- Holds one drive motor of a small robot car to the chassis plate. The motor's shaft alone carries the wheel.
- Datum: the motor's axis at its mounting face.
- Motor: 37 mm across, six M3 threads 4 mm deep on a 31 mm circle, the first level with the axis. A 12 mm boss, 6 mm long, sits 7 mm below the axis.
- Chassis plate: 2 mm thick, underside 21.5 mm below the axis, edge 2 mm inboard of the face. Four M3 holes, 9.5 and 30.5 mm inboard, 15 mm to each side.
- The plate's top is only 1 mm below the motor. Rotating wheel parts start 6.5 mm outboard of the face.
- Load: 40 N upward in bumps, 23 mm outboard of the face; 0.45 N m when the wheel is blocked.
- Dry rooms. 3,000 a year.

With 1 mm between motor and chassis plate, a foot can't lie on top. It goes underneath, where the wheel's load presses its outer end up against the plate's edge and the screws hold its inner end.

One angle does the job: 2 mm DC01 steel, laser cut, bent once and powder coated. The upright is 40 mm wide with a round top that follows the motor. It has six 3.4 mm holes and a 12.6 mm hole for the boss, with 2 mm of metal left between them. An M3 x 5 screw then enters the motor by 3 mm of its 4.

The inside bend radius is 2 mm, so the bend ends where the chassis plate's edge begins. The foot runs 5 mm past the inner holes.

A 40 N bump acts 32.5 mm from the outer bolts: 1,300 N mm on 33 mm of net width, or 59 MPa. Soft sheet steel stands that.

CAD program (FreeCAD, mm):

```python
"""Motor bracket."""

import FreeCAD as App
import Part
from FreeCAD import Vector
from math import cos, radians, sin

CUT_CLEAR = {2.5: 2.9, 3: 3.4}  # medium clearance holes, in cut and bent sheet


def polar(radius, angle):
    return radius * cos(radians(angle)), radius * sin(radians(angle))


TYRE_D = 65
AXLE_Z = TYRE_D / 2
SHEET, BEND_R = 2, 2
BASE_Z = 18
MOTOR_X, SHAFT_OFFSET = 55.5, 7
MOTOR_Z = AXLE_Z + SHAFT_OFFSET
FACE_HOLES = [polar(31 / 2, 60 * k) for k in range(6)]
OUTPUT_AT = (0, -SHAFT_OFFSET)
BRACKET_W, BRACKET_TOE, BRACKET_CORNER, BOSS_HOLE = 40, 20, 3, 12.6
BRACKET_BOLTS = [(x, y) for x in (25, 46) for y in (-15, 15)]


def angle_section(foot, leg):
    """Sheet bent square, with its heel at the origin."""
    bend = SHEET + BEND_R  # outer radius, and both coordinates of the bend's centre
    inner = bend - BEND_R * cos(radians(45))
    outer = bend - bend * cos(radians(45))
    points = [
        Vector(bend, 0, 0),
        Vector(foot, 0, 0),
        Vector(foot, SHEET, 0),
        Vector(bend, SHEET, 0),
        Vector(SHEET, bend, 0),
        Vector(SHEET, leg, 0),
        Vector(0, leg, 0),
        Vector(0, bend, 0),
    ]
    edges = [
        Part.LineSegment(points[0], points[1]).toShape(),
        Part.LineSegment(points[1], points[2]).toShape(),
        Part.LineSegment(points[2], points[3]).toShape(),
        Part.Arc(points[3], Vector(inner, inner, 0), points[4]).toShape(),
        Part.LineSegment(points[4], points[5]).toShape(),
        Part.LineSegment(points[5], points[6]).toShape(),
        Part.LineSegment(points[6], points[7]).toShape(),
        Part.Arc(points[7], Vector(outer, outer, 0), points[0]).toShape(),
    ]
    return Part.Face(Part.Wire(edges))


drop = MOTOR_Z - BASE_Z + SHEET
foot = MOTOR_X + SHEET - BRACKET_TOE

section = angle_section(foot, drop)
section.Placement = App.Placement(
    Vector(-BRACKET_W / 2, -drop, SHEET), App.Rotation(Vector(0, 1, 0), 90)
)
bracket = section.extrude(Vector(BRACKET_W, 0, 0))

half_disc = Part.makeCylinder(BRACKET_W / 2, SHEET, Vector(0, 0, 0), Vector(0, 0, 1), 180)
bracket = bracket.fuse(half_disc).removeSplitter()

toe_corners = [
    e
    for e in bracket.Edges
    if abs(e.CenterOfMass.z - (SHEET - foot)) < 1e-3 and abs(e.Length - SHEET) < 1e-3
]
bracket = bracket.makeFillet(BRACKET_CORNER, toe_corners)

holes = [
    Part.makeCylinder(CUT_CLEAR[3] / 2, 3 * SHEET, Vector(x, y, -SHEET)) for x, y in FACE_HOLES
]
holes.append(Part.makeCylinder(BOSS_HOLE / 2, 3 * SHEET, Vector(*OUTPUT_AT, -SHEET)))
holes += [
    Part.makeCylinder(
        CUT_CLEAR[3] / 2, 3 * SHEET, Vector(y, -drop - SHEET, x - MOTOR_X), Vector(0, 1, 0)
    )
    for x, y in BRACKET_BOLTS
]

result = bracket.cut(holes)
Part.show(result)
```
